Inside the screw-on cover of an instrument, a glass disc has to be clamped between two flat gaskets. Design the piece that clamps it, fitted from the cover's open end. That end is the datum.

The cover has an M90 x 1.5 female thread down to 25 mm. With its gasket squeezed, the stack of glass and gaskets begins at 23.1 mm. The gasket is 88 mm outside and 77 mm inside. When the cover is on, the housing's spigot fills the thread down to 16 mm. A display plate, 75 mm in diameter, then stands in the middle, at 19.2 to 20.2 mm. The piece must come out again if the glass breaks. The space is dry. We will make 3,000 a year.

Between spigot and gasket there are 7.1 mm of free thread. A threaded ring 6 mm thick fits there and leaves 1.1 mm to the spigot. It uses the cover's own M90 x 1.5 thread, so the glass needs no screws.

The bore is 77 mm. The ring then backs the gasket over its full width and passes the display plate with 1 mm all round.

A spanner has to turn it from the open end, where there is no room for anything raised. Two blind holes, 3 mm in diameter and 3 mm deep, take a pin spanner. They lie 41.3 mm from the centre, midway between bore and thread root, with 1.3 mm of metal on each side. The edge that enters first is chamfered to find the thread.

It is turned from 6061-T6, which is light and cuts a clean fine thread; the two holes are drilled afterwards.

The part in FreeCAD (millimetres):

```python
"""Window ring. z = 0 is its face towards the cover's open end, 17.1 mm in from that end; z runs towards the glass."""

import FreeCAD as App
import Part
from FreeCAD import Vector

M90_D = 90
M90_PITCH = 1.5
RING_BORE = 77
RING_T = 6
PIN_D = 3
PIN_HOLES = [(-41.3, 0), (41.3, 0)]

ring = Part.makeCylinder(M90_D / 2, RING_T)
top_edges = [e for e in ring.Edges if abs(e.CenterOfMass.z - RING_T) < 1e-4]
ring = ring.makeChamfer(0.7 * M90_PITCH, top_edges)

ring = ring.cut(Part.makeCylinder(RING_BORE / 2, RING_T + 2, Vector(0, 0, -1)))
for x, y in PIN_HOLES:  # for a pin spanner
    ring = ring.cut(Part.makeCylinder(PIN_D / 2, PIN_D, Vector(x, y, 0)))

result = ring
Part.show(result)
```
